Needed: the underside of a quadcopter's battery tunnel, which also carries the rear arms' lower hinge ends. Mm; x left, y aft, z up from the front legs' tips.

- Body rim z 14.5: half-width 21.4 from y -51 to 5.5, widening at 45° to 25.4 at y 9.5, and so on to y 64. 1.7 screws from below at (±16.6, -46.1), (±22.2, 26).
- Hinges (±31, 45.5): arm root 17.4 round, underside z 18.6; 3.0 spacer, foot z 17.6, screwed from below. A 19 N cam with two 50° ridges, radius 3.5 to 5, must click at 39° and -87° from x (left side). Handling load 8 N, 112.5 out.
- Body at each hinge: side wall open from y 30 to 55. Behind the hinge a block stops the open arm; its foot, z 18.6, has a slot for a tongue of this part, x ±28.6 to ±33.0, y 55.8 to 58.0, up to z 28.
- Battery slides in from aft: underside z 14.6, keel 6.6 wide down to z 12.8.
- Video board, z 11.3: holes (-8.5, -35.5) and (8.5, -2.5). Its cooler meets a plate screwed under the belly at (±14.6, -36) and (±14.6, 16).
- Flow camera, z 11.3: holes (±8, 31), 6.0 lens between.
- Top cover's rear screws (±17.5, 53) are driven from below, through this part.
- Two feet, 8 round and 4 high, are glued underneath at (±10, 45).

50,000 yearly.

One ABS moulding does all of this: a shallow tub 1.2 mm thick, with its underside at z 7.5, 4 mm above the ground at the feet, and bevelled sides. The mould opens vertically, so bosses, ribs and screw wells all stand upright.

At each rear hinge a lug rises to z 18.5. Its top has a 13.2 mm round pad with the cam's grooves, cut 4 degrees beyond the two arm positions so that the cam keeps pressing the arm home. The pad holds the spacer's foot 0.9 mm deep. The lug is hollow, with crossed ribs that carry the 8 N x 112.5 mm = 0.9 N·m. A solid pad, 13.2 mm across and 5.5 mm deep against walls of 1.2 mm, would sink and spoil the cam's grooves. So the pad is cored from below with a ring-shaped recess, 5.8 mm inside and 10.8 mm outside, up to z 16.0, with the crossed 1 mm ribs left standing in it; that leaves 1.2 mm under the grooves, and 2.5 mm between them, where the cam's ridges only slide.

Two ribs at x ±13 carry the battery. They dip at the tail so that its nose rides up on them, and a notch in the rim passes the keel.

Bosses of 4 mm hold the two modules and the plate. A window lets the video board's cooler reach that plate, and a 6.4 mm hole serves the lens.

The model, in CadQuery:

```python
"""Belly cover."""

import math
import cadquery as cq

WALL = 1.2
RIB = 1.0
DRAFT = 0.6
LEAD_IN = 0.25  # chamfer where one piece enters another
BOSS_D, PILOT_D, CLEAR_D = 4.0, 1.4, 2.0  # for 1.7 mm thread-forming screws
SINK_D, SINK_BOSS_D = 3.7, 5.8  # well for a screw head, and the tube round it
SIDES = (1, -1)  # left, right
SEAM = 55.0  # top cover on the main body
BELLY_SEAM = 14.5
DECK = 42.5  # underside of the board deck
HALF_WIDTH = 25.0
WAIST_HALF, WAIST_FRONT, WAIST_END = 21.4, -51.0, 5.5
SKIRT = 1.2
TAIL_PLAN = [(HALF_WIDTH, 60.5, 13), (0, 64, 60)]
REAR_LUG_PLAN = [(21, 23.8), (41.0, 38.5, 8), (39.8, 55.9, 9.5), (21, 57.2)]
REAR_NOTCH = (30.0, 55.0)  # opening in the side wall for the rear knuckle
STOP_BACK = 59.2
STOP_KEY, STOP_KEY_H = (28.6, 33.0, 55.8, 58.0, 0.9), 3.6  # a tongue of the lower lug stands in the body's block that stops the open arm, and holds the block's foot
BELLY, LOWER_LUG_BOTTOM = 7.5, 13.0
COVER_SCREWS = [(s * x, y) for x, y in ((18, -57), (17.5, 53)) for s in SIDES]
BELLY_SCREWS = [(s * x, y) for x, y in ((16.6, -46.1), (22.2, 26)) for s in SIDES]
DUCT = (21.1, 24.2, 28.4, 50.2)  # walled off from the battery, it holds the slack of a rear arm's lead
DRIVER_D = 4.2  # holes in the belly under the top cover's rear screws
RAIL_X, RAIL_RAMP = 13.0, (56, 61)  # the battery slides on two ribs of the belly cover, which dip under the sill
AIR_SLOTS = range(41, 52, 4)
REAR = dict(hinge=(31, 45.5), angle=39, fold=-126, seat=18.5, pin=17.6, land=15.2)
PIN_D = 3.0
PIN_SEAT = 0.9
CAM_SEAT_D = 13.2
CAM_CORE_D, CAM_CORE_TOP = (5.8, 10.8), 16.0  # ring-shaped recess under the cam's pad, so that the grooves don't sink
CAM_LIFT = 0.9
CAM_CLICK = 0.3
CAM_RESERVE = 0.4  # the ramp runs on so far below the ridge, so that the cam still drives the arm when play and wear are taken up
RIDGE_SPAN, RIDGE_LAND, RAMP = (3.5, 5.0), 0.4, 50
RUN_IN = 18  # slope of the track that leads into each groove: it pulls the arm home over the last 26 degrees
OVERTRAVEL = 4  # each groove lies so many degrees beyond the arm's stop, so that the cam presses the arm against it
VIDEO_AT = (0, -19, 11.3)
VIDEO_HOLES = [(s * 8.5, s * 16.5) for s in SIDES]
VIDEO_WINDOW = [(-6.2, -23, 1), (11.8, -23, 1), (11.8, -10.6), (10.5, -10.6), (10.5, 12.5, 1), (-10.5, 12.5, 1), (-10.5, -10.6, 1), (-6.2, -10.6)]
HEAT_PLATE_SCREWS = [(s * 14.6, y) for y in (-36, 16) for s in SIDES]
FLOW_AT = (0, 31, 11.3)
FLOW_HOLES = [(s * 8, 0) for s in SIDES]
FLOW_LENS_D = 6.0
PACK_FRONT = -42.5
PACK_Z = (BELLY_SEAM + 0.1, DECK - 0.2)
KEEL_HALF = 3.3
KEEL_Z = 12.8


def tan(degrees):
    return math.tan(math.radians(degrees))


def polar(radius, degrees):
    return radius * math.cos(math.radians(degrees)), radius * math.sin(math.radians(degrees))


def both(half):
    """A half outline and its mirror image in x = 0."""
    return half + [(-x, *rest) for x, *rest in reversed(half) if x]


def handed(corners, side):
    return [(side * x, *rest) for x, *rest in corners]


def rect(x0, x1, y0, y1, radius=0):
    return [(x0, y0, radius), (x1, y0, radius), (x1, y1, radius), (x0, y1, radius)]


def outline(corners, z=0, grow=0):
    """The closed outline through corners (x, y, radius) at height z, moved outward by grow."""
    points = [cq.Vector(c[0], c[1], z) for c in corners]
    turn = math.copysign(1, sum(a.cross(b).z for a, b in zip(points, points[1:] + points[:1])))
    arcs = []
    for k, corner in enumerate(corners):
        come, go = (points[k] - points[k - 1]).normalized(), (points[(k + 1) % len(points)] - points[k]).normalized()
        tip = points[k] + cq.Vector(come.y + go.y, -come.x - go.x, 0) * (turn * grow / (1 + come.dot(go)))
        if len(corner) < 3 or not corner[2]:
            arcs.append([tip])
            continue
        radius = max(corner[2] + grow * math.copysign(1, turn * come.cross(go).z), 0.2)
        half = math.acos(come.dot(go)) / 2
        reach = radius * math.tan(half)
        arcs.append([tip - come * reach, tip + (go - come).normalized() * (radius / math.cos(half) - radius), tip + go * reach])
    edges = []
    for arc, following in zip(arcs, arcs[1:] + arcs[:1]):
        edges += [cq.Edge.makeThreePointArc(*arc)] if len(arc) > 1 else []
        edges.append(cq.Edge.makeLine(arc[-1], following[0]))
    return cq.Wire.assembleEdges(edges)


def stack(corners, levels):
    """A solid of one outline through levels (z, grow): a drafted or bevelled extrusion."""
    return cq.Solid.makeLoft([outline(corners, z, grow) for z, grow in sorted(levels)], True)


def prism(corners, z0, z1, draft=DRAFT, grow=0):
    """The outline at z0, extruded to z1; it narrows on the way by draft."""
    if not draft:
        return cq.Solid.extrudeLinear(outline(corners, z0, grow), [], cq.Vector(0, 0, z1 - z0))
    return stack(corners, [(z0, grow), (z1, grow - abs(z1 - z0) * tan(draft))])


def peg(x, y, d, z0, z1, draft=0):
    """A round of diameter d at z0, extruded to z1; it narrows on the way by draft."""
    base, way = cq.Vector(x, y, z0), cq.Vector(0, 0, math.copysign(1, z1 - z0))
    high = abs(z1 - z0)
    if not draft:
        return cq.Solid.makeCylinder(d / 2, high, base, way)
    return cq.Solid.makeCone(d / 2, d / 2 - high * tan(draft), high, base, way)


def pegs(places, d, z0, z1, draft=0):
    return cq.Workplane().newObject([peg(x, y, d, z0, z1, draft) for x, y in places])


def shifted(places, at):
    return [(x + at[0], y + at[1]) for x, y in places]


def groove(way):
    """A ridge's groove along x, below z = 0. On the side that the ridge comes from (way, along y), a long slope leads down to the steep ramp."""
    rest, deep, knee = polar(RIDGE_SPAN[1], OVERTRAVEL)[1] + RIDGE_LAND / 2 + 0.01, CAM_LIFT + CAM_RESERVE, CAM_LIFT - CAM_CLICK
    crest = rest + CAM_CLICK / tan(RAMP)
    section = [(-RIDGE_LAND / 2 - deep / tan(RAMP), 0), (-RIDGE_LAND / 2, -deep), (rest - CAM_RESERVE / tan(RAMP), -deep), (crest, -knee), (crest + knee / tan(RUN_IN), 0)]
    start, end = RIDGE_SPAN[0] - 0.8, RIDGE_SPAN[1] + 0.25
    return cq.Workplane("YZ", origin=(start, 0, 0)).polyline(handed(section, way)).close().extrude(end - start)


WAIST = both([(WAIST_HALF, WAIST_FRONT, 7), (WAIST_HALF, WAIST_END + 8)])
TAIL_SPREAD = (SEAM - BELLY_SEAM) * tan(DRAFT)  # the side walls' draft, at the belly seam
LOWER_LUG_PLAN = [(DUCT[0] + 0.3, REAR_NOTCH[0] + 0.3), (30, REAR_NOTCH[0] + 0.3, 4), REAR_LUG_PLAN[1], (40.2, 51.5, 8), (34.8, STOP_BACK, 2), (STOP_KEY[0] - 1.2, STOP_BACK),
                  (24.2, REAR_NOTCH[1] - 0.3), (DUCT[0] + 0.3, REAR_NOTCH[1] - 0.3)]
KEEL_NOTCH = rect(-KEEL_HALF - 0.3, KEEL_HALF + 0.3, 56, 66)


def belly_body(inset=0, top=BELLY_SEAM):
    """The belly cover's outer body, or what lies inset within it: a bevelled tub, wider at the tail."""
    def tub(plan, grow, bevel):
        grow, knee, floor = grow - inset, BELLY_SEAM - SKIRT + inset * tan(bevel / 2), BELLY + inset
        return stack(plan, [(top, grow), (knee, grow - 0.04), (floor, grow - (knee - floor) * tan(bevel))])
    tail = both([(15, WAIST_END - 6), (HALF_WIDTH, WAIST_END + 4)] + TAIL_PLAN)
    return cq.Workplane(obj=tub(WAIST, 0, 25)).union(tub(tail, TAIL_SPREAD, 45))


floor = BELLY + WALL
seat = REAR["seat"]
hinges = [(s * REAR["hinge"][0], REAR["hinge"][1]) for s in SIDES]

cover = belly_body()
cavity = belly_body(WALL)
for side in SIDES:  # lower rear lugs
    lug = handed(LOWER_LUG_PLAN, side)
    cover = cover.union(stack(lug, [(LOWER_LUG_BOTTOM, -1.1), (BELLY_SEAM, 0), (seat, -0.1)]))
    cavity = cavity.cut(prism(lug, BELLY, SEAM, -DRAFT, 0.1))
cover = cover.cut(cavity)

for side, (x, y) in zip(SIDES, hinges):
    inner, outer = CAM_CORE_D
    cover = (
        cover.cut(prism(handed(LOWER_LUG_PLAN, side), seat, LOWER_LUG_BOTTOM + WALL, grow=-1.5))
        .union(peg(x, y, CAM_SEAT_D, seat, LOWER_LUG_BOTTOM + 1, -DRAFT))
        .union(prism(handed(rect(DUCT[0] + 1, 39.8, y - RIB / 2, y + RIB / 2), side), seat, LOWER_LUG_BOTTOM + 1, -DRAFT))
        .union(prism(rect(x - RIB / 2, x + RIB / 2, y - 13.5, y + 11), seat, LOWER_LUG_BOTTOM + 1, -DRAFT))
        .cut(peg(x, y, outer, CAM_CORE_TOP, LOWER_LUG_BOTTOM, -DRAFT))
        .union(peg(x, y, inner, CAM_CORE_TOP, LOWER_LUG_BOTTOM, DRAFT))  # the tube round the hinge screw's well
    )
    for along, aside in ((outer / 2 + 0.5, RIB / 2), (RIB / 2, outer / 2 + 0.5)):  # the crossed ribs run on through the recess
        cover = cover.union(prism(rect(x - along, x + along, y - aside, y + aside), CAM_CORE_TOP, LOWER_LUG_BOTTOM))
    tip = seat + STOP_KEY_H  # the tongue enters its block before the cam touches
    cover = cover.union(stack(handed(rect(*STOP_KEY), side), [(LOWER_LUG_BOTTOM + 1, -0.03), (tip - 0.8, -0.11), (tip, -0.5)]))
    rail = prism(rect(side * RAIL_X - RIB / 2, side * RAIL_X + RIB / 2, PACK_FRONT + 2, RAIL_RAMP[1]), PACK_Z[0], floor - 0.1, -DRAFT)
    ramp = (
        cq.Workplane("YZ")
        .polyline([(RAIL_RAMP[0], PACK_Z[0]), (RAIL_RAMP[1] + 1, PACK_Z[0] - 0.5), (RAIL_RAMP[1] + 1, PACK_Z[0])])
        .close()
        .extrude(HALF_WIDTH, both=True)
    )
    cover = cover.union(cq.Workplane(obj=rail).cut(ramp).intersect(belly_body(WALL / 4, BELLY_SEAM + 1)))

# in each lower lug: grooves for the open and the folded arm, the pin's seat, and the screw's well
way, mouth = math.copysign(1, REAR["fold"]), REAR["pin"] + PIN_SEAT
for side, (x, y) in zip(SIDES, hinges):
    for angle, comes in ((REAR["angle"] - way * OVERTRAVEL, way), (REAR["angle"] + REAR["fold"] + way * OVERTRAVEL, -way)):
        for turn in (0, 180):
            cover = cover.cut(groove(side * comes).rotate((0, 0, 0), (0, 0, 1), side * angle + turn).translate((x, y, seat)))
cover = (
    cover.cut(pegs(hinges, PIN_D, REAR["pin"], mouth))
    .cut(pegs(hinges, PIN_D + 2 * LEAD_IN, mouth, mouth - LEAD_IN, 45))
    .cut(pegs(hinges, SINK_D, REAR["land"], LOWER_LUG_BOTTOM, -DRAFT))
    .cut(pegs(hinges, CLEAR_D, REAR["land"], REAR["pin"]))
)

cover = cover.cut(prism(KEEL_NOTCH, KEEL_Z - 0.3, BELLY_SEAM, -DRAFT))
cover = cover.cut(pegs(COVER_SCREWS[2:], DRIVER_D, BELLY, BELLY_SEAM))
within = belly_body(WALL / 4)
for x, y in BELLY_SCREWS:
    cover = cover.union(within.intersect(peg(x, y, SINK_BOSS_D, BELLY_SEAM, BELLY, -DRAFT)))
cover = cover.cut(pegs(BELLY_SCREWS, SINK_D, BELLY_SEAM - WALL, BELLY, -DRAFT))
cover = cover.cut(pegs(BELLY_SCREWS, CLEAR_D, BELLY_SEAM - WALL, BELLY_SEAM))

# bosses and windows of flow camera, video module and heat plate, and air slots
for places, top in ((shifted(FLOW_HOLES, FLOW_AT), FLOW_AT[2]), (shifted(VIDEO_HOLES, VIDEO_AT), VIDEO_AT[2]), (HEAT_PLATE_SCREWS, BELLY + 4.4)):
    cover = cover.union(pegs(places, BOSS_D, top, floor, -DRAFT))
    cover = cover.cut(pegs(places, PILOT_D, top, BELLY))
cover = cover.cut(peg(*FLOW_AT[:2], FLOW_LENS_D + 0.4, BELLY, floor))
cover = cover.cut(prism(VIDEO_WINDOW, BELLY, floor, 0).translate(cq.Vector(VIDEO_AT[0], VIDEO_AT[1], 0)))
for y in AIR_SLOTS:
    cover = cover.cut(prism(rect(-5, 5, y, y + 1.6, 0.7), BELLY, floor, 0))

result = cover
```
